Insulation is wanted between the coil and the iron of a 200 V motor's stator tooth, one piece for each side of the tooth. A motor has twelve teeth: 240,000 pieces a year.

Datum: the motor's axis, with x along the tooth.
- Tooth flank 2.2 mm off its centre line; tip's shoulder at x = 19 mm; yoke at x = 24.5 mm; inside corners 0.4 mm radius.
- The next segment, with a like piece, begins at a plane 15° from the tooth's centre line.
- Stack 50 mm long, with a 1.5 mm thick plastic bar across the tooth at each end.
- Coil: 52 turns of 0.475 mm wire, wound with the slot open to the side. It must be covered on that side afterwards.
- At least 2 mm of creepage from wire to iron on the open side before potting.
- Winding at 120 °C.

Room for copper decides this part. A 0.2 mm film leaves the coil about 15 mm² for 9.2 mm² of copper, 60 %. A moulded wall of 0.5 mm would take another 3.2 mm² and push the fill to 76 %, more than round enamelled wire reaches in practice.

PET film suits class B, 130 °C, and is cut on a steel-rule die and creased hot. The film follows the tip's shoulder, the flank and the yoke, and stops 0.05 mm short of the joint plane, so two neighbours do not collide.

At both edges a 2.5 mm flap stands open for winding and is then folded over the coil. That gives the creepage. The flaps leave a slit of 0.7 mm between them, through which resin can enter.

The piece is 53 mm long: it stands 1.5 mm out of the stack at each end, level with the plastic bars, and resin later fills the seam between them.

CAD program (CadQuery, mm):

```python
"""Slot liner. It wraps one side of a coil, about the middle of the stack."""

import math
import cadquery as cq

SLOTS = 12
SLOT_HALF = math.radians(180 / SLOTS)
LAMINATION_T = 0.5
LAMINATIONS = 100  # in each segment
STACK_L = LAMINATIONS * LAMINATION_T
TOOTH_W = 4.4
SLOT_TOP = 19  # along the tooth, from the axis
SLOT_FLOOR = 24.5
SLOT_R = 0.4
LINER_T = 0.2  # film for the insulators' thin slot walls, which are too thin to mould
LINER_FLAP = 2.5  # folded over the finished coil: at least 2.5 mm of creepage from wire to iron on the open side
LINER_GAP = 0.1  # between the flaps of two segments
INSULATOR_BAR_T = 1.5  # the liners stand as far out of the stack, and resin fills the seam


def by_joint(along, off):
    """A point so far along a tooth, which lies on +x, and so far off the joint with its neighbour on +y."""
    return along, along * math.tan(SLOT_HALF) - off / math.cos(SLOT_HALF)


def coil_room(inset=0):
    """Corners of the room beside a tooth, from the slot's mouth round the tooth to the yoke's joint."""
    top, floor, flank, off = SLOT_TOP + inset, SLOT_FLOOR - inset, TOOTH_W / 2 + inset, LINER_GAP / 2 + inset
    return [by_joint(top, off), (top, flank), (floor, flank), by_joint(floor, off)]


def liner_face(inset):
    """One face of the film, from flap to flap: corners (x, y, radius)."""
    flap = LINER_FLAP * math.cos(SLOT_HALF)
    ends = [by_joint(along, LINER_GAP / 2 + inset) for along in (SLOT_TOP + flap + inset * math.sin(SLOT_HALF), SLOT_FLOOR - flap + inset * math.sin(SLOT_HALF))]
    return [(*ends[0], 0), *[(x, y, SLOT_R - inset) for x, y in coil_room(inset)], (*ends[1], 0)]


LINER_L = STACK_L + 2 * INSULATOR_BAR_T

corners = liner_face(0) + liner_face(LINER_T)[::-1]
liner = (
    cq.Workplane("XY")
    .polyline([(x, y) for x, y, _ in corners])
    .close()
    .extrude(LINER_L / 2, both=True)
)
for x, y, radius in corners:
    if radius:
        liner = liner.edges(cq.selectors.NearestToPointSelector((x, y, 0))).fillet(radius)

result = liner
```
